- A step ladder's tread turns about this part, which also ties the two front rails together and sets their spacing.
- Datum: the ladder's middle plane. The tread's steel side plates lie from 162.5 to 165 mm on each side.
- The rails' inner walls lie from 177 to 178.4 mm, and the inner faces of their outer walls at 213.6 mm.
- The rails are closed tubes. A tool reaches this part's ends only from outside, through the outer walls.
- The tread's nose has room for 10 mm across. Holes in the neighbours are made to suit.
- Load: 1,470 N from one side plate, and 1.5 times that without a permanent set.
- Indoor use, sometimes damp.
- Two per ladder: 120,000 a year.

Bending between side plate and rail settles the size. Their middles are 14 mm apart, so the moment is at most 1,470 × 14 = 20,600 N·mm. A drawn C45 tube of 9 mm with a 2 mm wall has a section modulus of 64.8 mm³: 318 MPa, and 477 at 1.5 times the load, against a yield of about 500. With the same bore, an 8 mm tube would reach about 725.

The 5 mm bore saves 31 per cent of a solid rod's mass and costs 10 per cent of its strength. It is also the tapping size for M6, so the ends need no drilling before they are tapped, 19 mm deep. The tube is sawn to 427.2 mm and butts against both outer walls; a screw from outside clamps each one, and the length sets the rails' spacing. It is zinc plated.

The model, in CadQuery:

```python
"""Pivot rod."""

import cadquery as cq

TUBE_W = 38
SIDE_WALL = 1.4
TRACK = 392  # between the middles of the rails
INSIDE = (TRACK - TUBE_W) / 2
ROD_D = 9
ROD_WALL = 2
ROD_THREAD = 19
ROD_Y = INSIDE + TUBE_W - SIDE_WALL
ROD_SCREW = (6, 16)

# A drawn steel tube through the tread's nose and the rails' inner walls; a screw clamps each end to the outer wall
rod = (
    cq.Workplane("XY")
    .circle(ROD_D / 2)
    .circle(ROD_D / 2 - ROD_WALL)
    .extrude(ROD_Y, both=True)
    .faces(">Z")
    .workplane()
    .hole(ROD_SCREW[0], ROD_THREAD)
    .faces("<Z")
    .workplane()
    .hole(ROD_SCREW[0], ROD_THREAD)
)

result = rod
```
